Four of these arms close round a soft truck tire, 1,040 mm across, at the end of a robot. In the plane of one arm, x counts from the tool flange and r from the tool's axis, in mm. The arm pivots at (66, 322) between lugs 26 mm apart, and a pair of links pulls it at (260, 435); both pins turn in pressed bushes, 18 mm outside and 25 mm long. One M12 bolt at (692, 552) holds a shoe that presses on the tread, and six M8 bolts at x = 712, 742 and 772, r = 585 and 607, hold a hook. The tire's near face is at x = 579. The shoe pushes outward with up to 1.2 kN. Our plants need 2,400 arms a year.

The main forces lie nearly in one plane, so the arm can be a flat profile. It is laser cut from 25 mm S235 plate, which matches the bushes' length and leaves 1 mm of play between the lugs. Only the two bush holes are reamed.

From the pivot a straight band, 46 to 48 mm wide, climbs outward, and from there the arm runs level over the tread. Its lower edge at r = 572 leaves 52 mm for the shoe. A tab dips to r = 534 to reach the shoe's bolt, with 11 mm of metal round the hole. The level end is 48 mm high and takes the hook's two rows of bolts.

Bending is worst at the links' hole: 1,200 N × 432 mm = 518 Nm. With the 18 mm hole taken out, the section has about 8,700 mm³, so the stress is 60 MPa, a quarter of the yield.

CAD program (CadQuery, mm):

```python
"""Jaw arm."""

import cadquery as cq

CLEAR = {3: 3.4, 4: 4.5, 5: 5.5, 6: 6.6, 8: 9, 10: 11, 12: 13.5, 16: 17.5, 20: 22, 24: 26}


def grid(us, vs):
    return [(u, v) for u in us for v in vs]


JAW_T = 25
PIN_BUSH_D = 18  # each pin of the jaws turns in a bush
JAW_PIVOT = (66, 322)
LINK_PIN = (260, 435)
SHOE_BOLT = (692, 552)
HOOK_BOLTS = grid((712, 742, 772), (585, 607))
LEAD = 0.5  # the lead-in chamfer of a fit


def jaw_blank():
    """The plate of the jaw, from (x, y, r) corners rounded to r."""
    corners = [(58, 291, 21), (540, 572, 30), (664, 572, 10), (672, 534, 16), (712, 534, 16), (720, 572, 10), (790, 572, 3), (790, 620, 3), (526, 620, 30), (35, 331, 21)]
    blank = cq.Workplane("XY").polyline([(x, y) for x, y, r in corners]).close().extrude(JAW_T)
    for x, y, r in corners:
        blank = blank.edges(cq.selectors.NearestToPointSelector((x, y, JAW_T / 2))).fillet(r)
    return blank


result = (
    jaw_blank()
    .faces(">Z").workplane(origin=(0, 0, JAW_T))
    # pin bushes
    .pushPoints([JAW_PIVOT, LINK_PIN]).cskHole(PIN_BUSH_D, PIN_BUSH_D + 2 * LEAD, 90)
    # hook bolts
    .pushPoints(HOOK_BOLTS).hole(CLEAR[8])
    # shoe bolt
    .pushPoints([SHOE_BOLT]).hole(CLEAR[12])
)
```
